On a plasma cutting machine, this part carries the torch's breakaway mount up and down on four guide blocks. The datum is the middle of the four blocks, on their mounting faces; forward is towards the torch.

- Blocks: centres 60 to each side, 38 up and down. Each has four M4 threads, 5 deep, on a 26 square.
- Ball screw, 16 thick: axis 7 behind the datum. Its nut's 28 body reaches down to 65 above the datum.
- The nut's bracket sits at 77.5 up, with M6 screws 32 to each side.
- Breakaway mount: 85 across, centred 22.5 up, with M6 threads 23 to each side and 14 up and down.
- A buffer with an M6 stud hangs at 77.5 down, 32 right (seen from the front).
- Side covers leave 200 of width.
- The mount lets go at 26 N m.
- 40 a year.

The mount's 26 N m reaches the guides as 26 / 0.076 = 342 N between upper and lower pairs, which is little. Flatness matters more, as four blocks share one face. So the slide is one 6061 plate, 160 x 155 mm and 19 mm thick, milled flat.

The nut's body reaches 7 mm into the plate. A groove 32 wide and 8 deep runs down the whole back, so nut and screw both pass, with 11 mm left in front.

Block screws enter from the front through counterbores 3.4 deep. A 20 mm screw then goes 4.35 mm into each 5 mm thread and can't bottom. The mount's screws go in from behind, between groove and blocks, because the mount covers the front.

The edges are thick enough for M6 threads, so bracket and buffer need no lugs.

The part in OpenSCAD (millimetres):

```openscad
// Slide. The brief's datum is at (0, -88, 1177.5), forward is -y and up is +z.

$fn = 96;
eps = 0.01;

SLAB = 19.05;
PITCH_M6 = 1;
CLEAR_M4 = 4.5;
CLEAR_M6 = 6.6;
GUIDE_HIGH = 28;
GUIDE_HOLES = [26, 26];
GUIDE_BORE = [7.5, 3.4];  // the counterbore over a block's threads: diameter, depth
BEAM_FRONT = -40;
LIFTER_FACE = BEAM_FRONT - 20;
Z_RAILS = [-60, 60];
Z_BLOCKS = [-38, 38];
SLIDE = [160, 155];
SLIDE_Z = 1100;
SCREW_WAY = [32, 8];
SLIDE_BACK = LIFTER_FACE - GUIDE_HIGH;
SLIDE_TOP = SLIDE_Z + SLIDE[1];
SLIDE_MID = SLIDE_Z + SLIDE[1] / 2;
SLIDE_FACE = SLIDE_BACK - SLAB;
SLIDE_R = 2;
BRACKET_SCREWS = [-32, 32];
Z_BUFFER_X = 32;
MOUNT_Z = 1200;
MOUNT_SCREWS = [for (x = [-23, 23], z = [-14, 14]) [x, z]];
SLIDE_HOLES = [
    for (x = Z_RAILS, z = Z_BLOCKS, i = [-1, 1], j = [-1, 1])
        [x + i * GUIDE_HOLES[0] / 2, SLIDE_MID + z + j * GUIDE_HOLES[1] / 2]
];

// A hole up from z = 0.
module drill(d, depth) {
    translate([0, 0, -eps])
        cylinder(d = d, h = depth + eps);
}

// A blind thread, with the tap drill's hole three pitches deeper.
module tap(size, pitch, depth) {
    drill(size, depth);
    drill(size - pitch, depth + 3 * pitch);
}

// Counterbored, so that a screw of 20 stops 0.7 short of the floor of a guide block's thread.
module block_screw_hole() {
    drill(CLEAR_M4, SLAB + eps);
    drill(GUIDE_BORE[0], GUIDE_BORE[1]);
}

module plate() {
    translate([0, SLIDE_BACK, SLIDE_MID])
        rotate([90, 0, 0])
            linear_extrude(SLAB)
                offset(r = SLIDE_R)
                    offset(delta = -SLIDE_R)
                        square(SLIDE, center = true);
}

module slide() {
    difference() {
        plate();

        // way for the ball screw and its nut
        translate([-SCREW_WAY[0] / 2, SLIDE_BACK - SCREW_WAY[1], SLIDE_Z - eps])
            cube([SCREW_WAY[0], SCREW_WAY[1] + eps, SLIDE[1] + 2 * eps]);

        for (p = SLIDE_HOLES)
            translate([p[0], SLIDE_FACE, p[1]])
                rotate([-90, 0, 0])
                    block_screw_hole();

        for (p = MOUNT_SCREWS)
            translate([p[0], SLIDE_BACK, MOUNT_Z + p[1]])
                rotate([90, 0, 0])
                    drill(CLEAR_M6, SLAB + eps);

        for (x = BRACKET_SCREWS)
            translate([x, SLIDE_FACE + SLAB / 2, SLIDE_TOP])
                rotate([180, 0, 0])
                    tap(6, PITCH_M6, 14);

        translate([Z_BUFFER_X, SLIDE_FACE + SLAB / 2, SLIDE_Z])
            tap(6, PITCH_M6, 13);
    }
}

slide();
```
